- The fixed half of a telescoping column that holds a moving deck against side force and turning. 20 a year.
- Datum: floor. It is screwed down on a face at 106 by six M12 from below, on a 76 circle starting at 30°, with an 8 dowel on that circle at 0°. A 46.6 hole lets it hang below that face, to no lower than 10.
- A splined shaft, DIN 5480 34 × 1.5 × 21, slides 200 in its top. The shaft's lower end carries a guide 34.94 across, which travels between heights 39 and 275.
- A plastic cover, 55 outside, snaps over the top from 340 to 410. A 58 bore passes down over it to height 237.
- A coil spring, 188 inside, surrounds it; a grease gun reaches between coils near height 177.
- Emergency stop: 7.6 kN sideways at height 596, and 1,500 N·m of twist.

The shank must pass inside a 58 mm bore and still hold a 35 mm guide, so it becomes a 46 mm tube with a 5.5 mm wall. It bends hardest just above its foot: 7,600 × (596 − 240) / 6,350 mm³ = 426 MPa, or about 470 MPa with the twist. I use quenched and tempered 42CrMo4, which yields at about 650 MPa.

That leaves no room for a weld or a sharp step. I turn it in one piece, with a single arc leading from the 100 mm foot at height 132 into the shank at 240. The foot has depth for 25 mm of M12 thread.

The bore is honed to 35 mm for the guide. The top 70 mm stays narrower and is broached for the spline. The head swells to 52 mm there to back the teeth, with a shallow groove for the cover's snap bead.

An M6 grease port stands square to the arc at height 177. The guide lifts the grease to the spline.

The part in build123d (millimetres):

```python
"""Post. Turned in one piece, with no weld or shoulder where it bends, and broached for the spline; heights are from the floor."""

import math
from build123d import *

BASE_TUBE = (50, 70, 4, 6)  # wide, high, wall, corner radius
FOOT_T = 6
PLATE_T = 6
FRAME_TOP = FOOT_T + BASE_TUBE[1]
BASE_TOP = FRAME_TOP + PLATE_T
COLUMN_FOOT = (280, 232, 12)
SPRING_Z = BASE_TOP + COLUMN_FOOT[2]
LOCATOR_T = 12  # centres the spring's lowest coil
POST_D, POST_Z = 46, (14, 408)  # its lower end hangs inside the base frame
POST_BORE = 35
POST_FOOT_D, POST_FOOT_Z, POST_BLEND_Z = 100, SPRING_Z + LOCATOR_T, (132, 240)  # one arc leads from the foot into the shank
POST_SCREW = 12
POST_SCREWS = 6
POST_PCD = 76
POST_TAP_L = 25
DOWEL_D = 8
DOWEL_DEPTH = 13
HEAD_D, HEAD_CONE_Z = 52, (314, 330)
HEAD_COVER_Z = (340, 410)
BEAD_GROOVE = 0.4
BEAD_Z = (2, 4)
BEAD_SLOPE = 25
SPLINE_D, SPLINE_MODULE, SPLINE_TEETH = 34, 1.5, 21  # DIN 5480, 34 x 1.5 x 21
SPLINE_TOOTH, SPLINE_FLANK = 2.85, 27  # thickness on the pitch circle, and the slope of a flank; the involute is drawn straight
SPLINE_SLIDES = 0.08
LAND_L = 70  # the splined length of the post's head
NIPPLE_THREAD, NIPPLE_TAP_L, NIPPLE_WAY = 6, 8, 5  # DIN 71412 A
POST_NIPPLE_LEAN = 16  # square to the blend; just under mid-stroke it lies above the guide, and a grease gun passes between the coils
CUT = Mode.SUBTRACT


def polar(radius, angle):
    return radius * math.cos(math.radians(angle)), radius * math.sin(math.radians(angle))


def round_z(d, z0, z1, x=0, y=0, mode=Mode.ADD):
    with Locations((x, y, (z0 + z1) / 2)):
        Cylinder(d / 2, abs(z1 - z0), mode=mode)


def outline(points, plane=Plane.XY, radius=0):
    """A sketch of one polygon, with its corners rounded."""
    with BuildSketch(plane) as sketch:
        with BuildLine():
            Polyline(*points, close=True)
        make_face()
        if radius:
            fillet(sketch.vertices(), radius)
    return sketch.sketch


POST_SCREW_HOLES = [polar(POST_PCD / 2, 360 / POST_SCREWS * (k + 0.5)) for k in range(POST_SCREWS)]
DOWEL_AT = (POST_PCD / 2, 0)
DOWEL_SEAT = DOWEL_D - 0.02
LAND_Z, SPLINE_BORE = POST_Z[1] - LAND_L, SPLINE_D - 2 * SPLINE_MODULE
SPLINE_ROOT = SPLINE_BORE - 0.2 * SPLINE_MODULE
POST_DRILL, POST_DRILL_L, DOWEL_DRILL_L = 10.2, POST_TAP_L + 3, DOWEL_DEPTH + 3
POST_TAPER = (POST_FOOT_D - POST_D) / 2
POST_BLEND_R = ((POST_BLEND_Z[1] - POST_BLEND_Z[0])**2 + POST_TAPER**2) / (2 * POST_TAPER)
POST_NIPPLE_OUT = Vector(-1, 0, 0).rotate(Axis.Y, POST_NIPPLE_LEAN)
POST_NIPPLE_AT = Vector(-POST_D / 2 - POST_BLEND_R, 0, POST_BLEND_Z[1]) - POST_NIPPLE_OUT * POST_BLEND_R


def spline_corners(play):
    """The corners of all teeth, from inside the root circle out to the nominal diameter."""
    half = lambda r: (SPLINE_TOOTH + play) / 2 - (r - SPLINE_MODULE * SPLINE_TEETH / 2) * math.tan(math.radians(SPLINE_FLANK))
    low, high = SPLINE_ROOT / 2 - 0.3, SPLINE_D / 2
    tooth = [Vector(low, -half(low)), Vector(high, -half(high)), Vector(high, half(high)), Vector(low, half(low))]
    return [tuple(corner.rotate(Axis.Z, 360 / SPLINE_TEETH * k))[:2] for k in range(SPLINE_TEETH) for corner in tooth]


def bead(r, deep, rim=0):
    """The bead or its groove from below: it leaves the radius r, and lies `deep` under the head's face."""
    crest, (low, high) = HEAD_D / 2 - deep, (rim + z for z in BEAD_Z)
    flank = (r - crest) / math.tan(math.radians(BEAD_SLOPE))
    return [(r, low - flank), (crest, low), (crest, high), (r, high + flank)]


def post_section():
    """The outside below and above the blend, and the inside."""
    (low, top), r, foot, head, bore, land = POST_Z, POST_D / 2, POST_FOOT_D / 2, HEAD_D / 2, POST_BORE / 2, SPLINE_BORE / 2
    return ([(r - 1, low), (r, low + 1), (r, POST_FOOT_Z), (foot - 1, POST_FOOT_Z), (foot, POST_FOOT_Z + 1), (foot, POST_BLEND_Z[0])],
            [(r, POST_BLEND_Z[1]), (r, HEAD_CONE_Z[0]), (head, HEAD_CONE_Z[1]), *bead(head, BEAD_GROOVE, HEAD_COVER_Z[0]), (head, top - 1), (head - 1, top)],
            [(bore + 1, low), (bore, low + 1), (bore, LAND_Z), (land, LAND_Z), (land, top - 2), (land + 2, top)])


below, above, inside = post_section()
with BuildPart() as post:
    with BuildSketch(Plane.XZ):
        with BuildLine():
            Polyline(*above, *inside[::-1], *below)
            TangentArc(above[0], below[-1], tangent=(0, -1))
        make_face()
    revolve(axis=Axis.Z)
    extrude(outline(spline_corners(SPLINE_SLIDES), Plane.XY.offset(LAND_Z)), amount=LAND_L, mode=CUT)
    for x, y in POST_SCREW_HOLES:
        round_z(POST_SCREW, POST_FOOT_Z, POST_FOOT_Z + POST_TAP_L, x, y, CUT)  # M12
        round_z(POST_DRILL, POST_FOOT_Z, POST_FOOT_Z + POST_DRILL_L, x, y, CUT)
    round_z(DOWEL_SEAT, POST_FOOT_Z, POST_FOOT_Z + DOWEL_DRILL_L, *DOWEL_AT, CUT)
    with Locations(Plane(origin=POST_NIPPLE_AT, z_dir=POST_NIPPLE_OUT)):
        Hole(NIPPLE_THREAD / 2, NIPPLE_TAP_L)  # M6
        Hole(NIPPLE_WAY / 2, POST_D / 2)  # the guide carries the grease up to the spline

result = post.part
```
